Along each side of a pneumatic mini slide's aluminium housing, this part carries a row of twelve caged, greased 3.5 mm balls that guide the slide without play, loaded by up to 63 N each plus preload, at 40° above or below horizontal. Measured outward from the balls' centre line, the slide's side lies at -1 mm and the floor of the housing's 4.18 mm high seat at 4.6 mm; the seat is 143.5 mm long, with 0.8 mm left free at each end, and the ball centres travel from 2.7 to 98.7 mm behind its front end. A pinion 5.8 mm across and 1.3 mm wide, centred on the same line, enters from the front and rolls on an acetal rack 50.3 mm long and 1.4 mm thick, its middle 51.9 mm from the front and its back 3.8 mm from the line; 4,000 are needed a year.

Small balls press on tiny areas, so aluminium would dent. I use 440C at 58 HRC, sawn from drawn profile. The rack pocket is milled while the steel is soft; seat faces and raceway flanks are ground after hardening.

The raceway is a gothic arch of 1.9 mm radius, slightly more than the ball's 1.75 mm, so each ball can bear on an upper and a lower flank at 40°. One row then resists both vertical directions.

A 1.5 mm wide relief at the arch's root clears the grinding wheel. It reaches 3 mm from the ball line, so the pinion, 2.9 mm in radius, passes along it to the rack. 

The rail is 4.2 mm high, 0.02 mm more than its seat, for a light press fit. Chamfers of 0.6 mm on the back edges lead it in sideways.  The section is symmetrical about the ball line, so one part serves both sides.

The part in OpenSCAD (millimetres):

```openscad
// Rail. x runs to the rear from the rail's front end, 0.8 mm behind the seat's; y runs outward and z up from the balls' centre line.

$fn = 96;

STROKE = 80;
HOUSING_X = 11.5;
HOUSING_L = 143.5;
GUIDE_GAP = 2;
BALL_D = 3.5;
FLANK_R = 1.9;
CONTACT_ANGLE = 40;
RAIL_BACK = 4.6;
RAIL_H = 4.2;
RAIL_CHAMFER = 0.6;
RAIL_INSET = 0.8;
RELIEF_W = 1.5;
RAIL_RELIEF = 3;
RACK_BACK = 3.8;
CAGE_X = 82.2;
MODULE = 0.4;
RACK_TEETH = 40;
RACK_SET_BACK = 1;  // teeth; the slide is fed in with the cages 4 past its tail, and its racks carry the pinions until they meet those of the rails
RAIL_X = HOUSING_X + RAIL_INSET;
TOOTH_PITCH = MODULE * PI;
RACK_L = RACK_TEETH * TOOTH_PITCH;
RACK_SHIFT = round(STROKE / 4 / TOOTH_PITCH) * TOOTH_PITCH;
FIXED_RACK_X = CAGE_X + RACK_SET_BACK * TOOTH_PITCH - RACK_SHIFT;
RAIL_L = HOUSING_L - 2 * RAIL_INSET;
eps = 0.01;

// A gothic arch with its relief, as (depth, height) from the balls' centre.
module raceway(relief) {
    intersection() {
        rotate(180 + CONTACT_ANGLE) translate([FLANK_R - BALL_D / 2, 0]) circle(FLANK_R);
        rotate(180 - CONTACT_ANGLE) translate([FLANK_R - BALL_D / 2, 0]) circle(FLANK_R);
    }
    translate([0, -RELIEF_W / 2]) square([relief, RELIEF_W]);
}

module rail_section() {
    h = RAIL_H / 2;
    half = [
        [RAIL_BACK, h - RAIL_CHAMFER],
        [RAIL_BACK - RAIL_CHAMFER, h],
        [GUIDE_GAP / 2, h]
    ];
    difference() {
        polygon(concat(half, [for (i = [2:-1:0]) [half[i][0], -half[i][1]]]));
        raceway(RAIL_RELIEF);
    }
}

module rack_slot() {
    hull()
        for (side = [-1, 1])
            translate([side * RACK_L / 2, 0]) circle(d = RELIEF_W);
}

difference() {
    rotate([90, 0, 90]) linear_extrude(RAIL_L) rail_section();
    translate([FIXED_RACK_X - RAIL_X, 0, 0])
        rotate([-90, 0, 0]) linear_extrude(RACK_BACK) rack_slot();
}
```
